This closes the upper end of an acoustic release's pressure housing, and the release hangs from it. Datum: the centre of its outer face.

- Tube: 150 mm outside. The end is bored 128 mm for 24 mm, then 126 mm. Six M5 threads on a 69.5 mm radius, the first at 30° from x.
- Hanger: two feet on the outer face, 20 mm wide, from 28 to 63 mm either side along x, each with an M8 screw at 53 mm that reaches 11 mm in.
- To be carried, each on a 7/16-20 UNF stem 12 mm long with its own face seal: a transducer 44 mm across, an arming plug 22 mm across and a relief valve 22 mm across corners. Wires pass inward from the first two.

Pressure is 61 MPa in service and 76 MPa in test. The hanger pulls 1.3 kN. A year in seawater. 12 a year.

Pressure sizes this piece; the hanger's pull is trivial beside it.

Treated as a plate 44 mm thick resting on the tube's end at a 69.5 mm radius, it sees 1.25 × 61 × (69.5/44)² = 190 MPa at the middle. A hole there doubles that to about 380 MPa. With all the holes in place I estimate 420 MPa, and 525 MPa in the test. Grade 2 titanium yields at 275 MPa, so I use grade 5, at 830 MPa.

It is turned from bar: a 22 mm flange on the tube's end and a 22 mm spigot, 127.9 mm in diameter. Two grooves, 2.8 mm deep from the bore, squeeze 3.5 mm O-rings by 20%.

The transducer takes the centre, between the hanger's feet. Valve and plug go 38 mm to either side along y, which leaves 5 mm between bodies. The ports are threaded 16 mm deep and drilled through. The hanger's M8 threads are blind, 13 mm deep, so they open no leak path.

The part in build123d (millimetres):

```python
"""Release top cap."""

import math
from collections import namedtuple
from build123d import *

Housing = namedtuple("Housing", "d bore seat length flange bolt bolt_l bolts bolt_r")
RELEASE = Housing(d=150, bore=126, seat=128, length=450, flange=22, bolt=5, bolt_l=30, bolts=6, bolt_r=69.5)
SPIGOT_L = 22
SPIGOT_PLAY = 0.1
LEAD_IN = 1
GROOVE_W = 4.8
GROOVE_DEPTH = 2.8
GROOVES = (4, 12)
PORT_D = 11.11
PORT_DRILL = 9.9
PORT_DEPTH = 16
RELEASE_VENT = (0, 38)
ARMING_AT = (0, -38)  # a release is dead until its plug is in
YOKE_BOLT_X = 53
PITCH = {2: 0.4, 3: 0.5, 4: 0.7, 5: 0.8, 6: 1, 8: 1.25, 10: 1.5, 12: 1.75, 16: 2}
CLEAR = {2: 2.4, 3: 3.4, 5: 5.5, 6: 6.6, 8: 9, 12: 13}
UP = (0, 0, 1)
ON_FLOOR = (Align.CENTER, Align.CENTER, Align.MIN)


def polar(r, angle):
    return r * math.cos(math.radians(angle)), r * math.sin(math.radians(angle))


def circle_of(r, count, first=0):
    return [polar(r, first + 360 * k / count) for k in range(count)]


Bore = namedtuple("Bore", "at along d depth tap tap_depth reamed countersink", defaults=(0, 0, False, 0))


def tapped(at, along, size, thread, through=False):
    return Bore(at, along, round(size - PITCH[size], 1), thread if through else thread + 4 * PITCH[size], size, thread)


def drill(bores):
    """Cuts these holes in the part that is being built."""
    for bore in bores:
        with Locations(Plane(bore.at, z_dir=bore.along)):
            Cylinder(bore.d / 2, bore.depth, align=ON_FLOOR, mode=Mode.SUBTRACT)
            if bore.tap:
                Cylinder(bore.tap / 2, bore.tap_depth, align=ON_FLOOR, mode=Mode.SUBTRACT)
            if bore.countersink:
                Cone(bore.countersink / 2, 0, bore.countersink / 2, align=ON_FLOOR, mode=Mode.SUBTRACT)


def section(profile):
    """The half section of a turned piece, from its (radius, height) corners."""
    with BuildSketch(Plane.XZ) as sketch:
        Polygon(*profile, align=None)
    return sketch.sketch


def cap_bolts(housing):
    return circle_of(housing.bolt_r, housing.bolts, 180 / housing.bolts)


def cap_blank(housing):
    """Flange from z = 0, then the spigot with its two O-ring grooves."""
    r, spigot, groove, end = housing.d / 2, (housing.seat - SPIGOT_PLAY) / 2, housing.seat / 2 - GROOVE_DEPTH, housing.flange + SPIGOT_L
    grooves = [corner for z in (housing.flange + g for g in GROOVES) for corner in ((spigot, z), (groove, z), (groove, z + GROOVE_W), (spigot, z + GROOVE_W))]
    with BuildPart() as part:
        revolve(section([(0, 0), (r - LEAD_IN, 0), (r, LEAD_IN), (r, housing.flange), (spigot, housing.flange), *grooves, (spigot, end - LEAD_IN), (spigot - LEAD_IN, end), (0, end)]), Axis.Z)
        drill(cap_bolt_bores(housing))
    return part.part


def cap_bolt_bores(housing):
    return [Bore((*at, 0), UP, CLEAR[housing.bolt], housing.flange) for at in cap_bolts(housing)]


def port(at, housing):
    return Bore((*at, 0), UP, PORT_DRILL, housing.flange + SPIGOT_L, PORT_D, PORT_DEPTH)


YOKE_BOLTS = circle_of(YOKE_BOLT_X, 2)
YOKE_CAP_BORES = [tapped((*at, 0), UP, 8, 13) for at in YOKE_BOLTS]
RELEASE_PORTS = [port(at, RELEASE) for at in ((0, 0), RELEASE_VENT, ARMING_AT)]

blank = cap_blank(RELEASE)
with BuildPart() as part:
    add(blank)
    drill(RELEASE_PORTS + YOKE_CAP_BORES)

result = part.part
```
